Close the electronics tray of a prosthetic knee, watertight to IP68. Datum: tray underside z = 0, x across, y up the shin.

The tray's rim is at z = 15, 39.4 mm wide, from y = −70.5 to 68, corners 5 mm. Its wall is 1.2 mm thick at the seal, with a ledge 2.9 mm down for a 1.5 mm O-ring cord. The board's top is at z = 4.2; screws of 2.2 mm go through it at x = 0, y = −3.5 and 58.5, each with a nylon sealing washer under its head, 4.5 mm across and 0.5 mm thick. Plugs at x = ±13.6 and the cell reach z = 11.5.

With the knee folded, a 32 mm barrel lies over the lid, its axis at z = 33 (y = −68) falling to 28 (y = 42). Above y = 46 the rotor limits height from 21 down to 17.5. Seals for 2 mm leads need 3.2 mm holes at z = 17.6: four low, at x = ±9.4 and ±13.7, one at the +x side, y = 30. A beeper needs a sound path near (−11, 51). 2,500 yearly.

The folded knee decides the shape. The roof stands at z = 20.5 for the leads, but the barrel comes down to about 12, so I sink a trough along the middle with 0.8 mm of play. The plugs stand beside it, under the high shoulders. Beyond y = 46 the roof slopes down by 9 degrees for the rotor.

Sealing is radial, so it doesn't depend on the screws pulling a long rim flat. A skirt 3 mm deep stands 2.35 mm in from the edge. Against the tray's 1.2 mm wall it leaves 1.15 mm for the 1.5 mm cord, a squeeze of 23%. A shoulder above closes the groove.

Two wells stand on the board and take the screws, which clamp lid and board together. Their 2.4 mm holes lead into the tray, so each head presses its sealing washer onto the well's floor; without the washers the tray would flood. A 3 mm hole in the slope lets sound out through a bonded membrane.

Such a form has to be moulded. PBT with 30% glass keeps its size when wet. The roof is 1.2 mm thick, and side slides form the lead holes.

The model, in build123d:

```python
"""Carrier lid."""

import math
from collections import namedtuple
from build123d import *

Bore = namedtuple("Bore", "at along d depth thread pitch sink fit flat point", defaults=(0, 0, 0, False, False, False))
PITCH = {1.6: 0.35, 2.5: 0.45, 3: 0.5, 4: 0.7, 5: 0.8, 6: 1, 8: 1.25}
UP = (0, 0, 1)
DOWN = (0, 0, -1)
AHEAD = (0, 1, 0)
BASED = (Align.CENTER, Align.CENTER, Align.MIN)


def sin(degrees):
    return math.sin(math.radians(degrees))


def cos(degrees):
    return math.cos(math.radians(degrees))


def tan(degrees):
    return math.tan(math.radians(degrees))


FLEXION = 135
CRANK = (-27, 7.5)  # upper damper pivot on the straight knee: 28 from the axis, dead centre at 104 degrees
PIVOT = (-5, -165)  # lower damper pivot
DRAFT = 1


def flexed(spot, angle):
    """Where a point (y, z) of the rotor lies when the knee is bent by that angle."""
    return spot[0] * cos(angle) - spot[1] * sin(angle), spot[0] * sin(angle) + spot[1] * cos(angle)


CARRIER_PLANE = Plane((0, 33.9, -100), x_dir=(1, 0, 0), z_dir=(0, -cos(5), sin(5)))
LEAD_AT, ANGLE_LEAD_AT = 17.6, 30  # height of the leads over the carrier's plane, and the y at which the one on the +x side comes in
BARREL_D = 32
BARREL_TOP = 107
LUG_ROOT = 10
GLAND_HEAD = 3.5
LEAD_SEAL_D = 3.2
FOLDED_LEAN = math.degrees(math.atan2(PIVOT[0] - flexed(CRANK, FLEXION)[0], flexed(CRANK, FLEXION)[1] - PIVOT[1]))
CARRIER_W = 39.4
CARRIER_ENDS = (-70.5, 68)
CARRIER_R = 5
CARRIER_RIM = 15
CARRIER_DRAFT = 0.6
LID_TOP = 20.5
LID_T = 1.2
LID_WELL_D = 4.8
LID_POST_H = 3
LID_SKIRT = (2.35, 3.45, 3)
LID_GLAND = (1.2, 2.9)
LID_LEAD_IN = 0.9
BARREL_PLAY = 0.8
LID_SLOPE = Plane((0, 46, LID_TOP), x_dir=(1, 0, 0), z_dir=(0, sin(9), cos(9)))
SOUND_PORT = LID_SLOPE.location * Pos(-11.5, 5.5, -LID_T)
SOUND_PORT_D = 3
BOARD_T = 1.2
BOARD_AT = (0, 29, 3)
BOARD_SCREWS = (-32.5, 29.5)
LEAD_LANES = {"extension": -13.7, "tube": -9.4, "coil": 9.4, "flexion": 13.7}
LEAD_HOLES = [*[Bore((x, CARRIER_ENDS[0], LEAD_AT), AHEAD, LEAD_SEAL_D, 4.2) for x in LEAD_LANES.values()], Bore((CARRIER_W / 2, ANGLE_LEAD_AT, LEAD_AT), (-1, 0, 0), LEAD_SEAL_D, 4.2)]


def outline(corners, plane=Plane.XY, grow=0):
    """A polygon whose corners (u, v, radius) are rounded."""
    if sum(a[0] * b[1] - a[1] * b[0] for a, b in zip(corners, (*corners[1:], corners[0]))) < 0:
        corners = corners[::-1]
    with BuildSketch(plane) as sketch:
        Polygon(*[c[:2] for c in corners], align=None)
        for u, v, *radius in corners:
            if any(radius):
                fillet(sketch.vertices().sort_by_distance((u, v, 0))[0], radius[0])
        if grow:
            offset(amount=grow)
    return sketch.sketch


def half_section(profile):
    """The section of a turned piece, from its corners (radius, z)."""
    return outline(profile, Plane.XZ)


def pitch_of(hole):
    return hole.pitch or PITCH[hole.d]


def drill(*holes):
    """Cuts the holes in the piece that is being built."""
    for hole in holes:
        with Locations(Plane(hole.at, z_dir=hole.along)):
            if hole.thread < hole.depth:
                Cylinder((hole.d - pitch_of(hole) if hole.thread else hole.d) / 2, hole.depth, align=BASED, mode=Mode.SUBTRACT)
            if hole.thread:
                Cylinder(hole.d / 2, hole.thread, align=BASED, mode=Mode.SUBTRACT)
            if hole.point:
                with Locations((0, 0, hole.depth)):
                    Cone(hole.d / 2, 0, hole.d / 2 * tan(20), align=BASED, mode=Mode.SUBTRACT)
            if hole.sink:
                end = hole.d / (2 if hole.flat else 4)
                Cone(hole.sink / 2, end, hole.sink / 2 - end, align=BASED, mode=Mode.SUBTRACT)


def turned(profile, *holes):
    with BuildPart() as piece:
        revolve(half_section(profile), Axis.Z)
        drill(*holes)
    return piece.part


def carrier_outline(z, less=0):
    low, high = CARRIER_ENDS
    with BuildSketch(Plane.XY.offset(z)) as sketch:
        with Locations((0, (low + high) / 2)):
            RectangleRounded(CARRIER_W - 2 * less, high - low - 2 * less, CARRIER_R - less)
    return sketch.sketch


def board_screw_holes():
    return [Bore((0, BOARD_AT[1] + y, BOARD_AT[2]), DOWN, 1.7, 5.4) for y in BOARD_SCREWS]


def barrel_hollow(wall=0):
    """The room that the barrel of the fully bent knee takes from the lid, grown by a wall."""
    r, top = BARREL_D / 2 + BARREL_PLAY + wall, BARREL_TOP + GLAND_HEAD + 1
    hollow = turned([(0, 2), (r - 4.5, 2), (r, LUG_ROOT - 2, 4 + wall), (r, top + wall / 2, 2 + wall), (r - 13, top + 9 + wall), (0, top + 9 + wall)])
    return CARRIER_PLANE.location.inverse() * Pos(0, *PIVOT) * Rot(FOLDED_LEAN, 0, 0) * Rot(0, 0, -90) * hollow


def lid_wells(wall=0):
    """The wells for the lid's screws, grown by a wall; at the full wall they stand on the board."""
    _, middle, bed = BOARD_AT
    with BuildPart() as wells:
        with Locations(*[(0, middle + y, bed + BOARD_T + LID_POST_H * (1 - wall / LID_T)) for y in BOARD_SCREWS]):
            Cone(LID_WELL_D / 2 + wall * 0.85, LID_WELL_D / 2 + wall * 0.85 + LID_TOP * tan(DRAFT), LID_TOP, align=BASED)
    return wells.part


def lid_room(wall=LID_T, side=LID_SKIRT[1]):
    with BuildPart() as under_roof:
        extrude(carrier_outline(0, -10), LID_TOP - wall)
        add(barrel_hollow(wall), mode=Mode.SUBTRACT)
        fillet(under_roof.faces().sort_by(Axis.Z)[-1].inner_wires()[0].edges(), wall / 2)
    with BuildPart() as room:
        extrude(carrier_outline(0, side - CARRIER_RIM * tan(CARRIER_DRAFT)), LID_TOP - wall, taper=CARRIER_DRAFT)
        split(bisect_by=LID_SLOPE.offset(-wall), keep=Keep.BOTTOM)
        fillet([edge for edge in room.edges() if edge.bounding_box().min.Z > CARRIER_RIM and edge.distance_to(LID_SLOPE.origin) > 5], wall / 2)
        add(under_roof.part, mode=Mode.INTERSECT)
        add(lid_wells(wall), mode=Mode.SUBTRACT)
    return room.part


outer, inner, skirt = LID_SKIRT
with BuildPart() as lid:
    extrude(carrier_outline(CARRIER_RIM), LID_TOP - CARRIER_RIM, taper=CARRIER_DRAFT)
    split(bisect_by=LID_SLOPE, keep=Keep.BOTTOM)
    extrude(carrier_outline(CARRIER_RIM, LID_GLAND[0] + 0.1), -LID_LEAD_IN)  # this shoulder closes the ring's gland
    extrude(carrier_outline(CARRIER_RIM, outer), -skirt)
    extrude(carrier_outline(CARRIER_RIM, inner + 1), BOARD_AT[2] + BOARD_T - CARRIER_RIM)
    add([lid_room(), barrel_hollow(), lid_wells()], mode=Mode.SUBTRACT)
    drill(*LEAD_HOLES, Bore(SOUND_PORT.position + DOWN, UP, SOUND_PORT_D, 3), *[Bore(hole.at, UP, 2.4, BOARD_T + LID_POST_H) for hole in board_screw_holes()])

result = lid.part
```
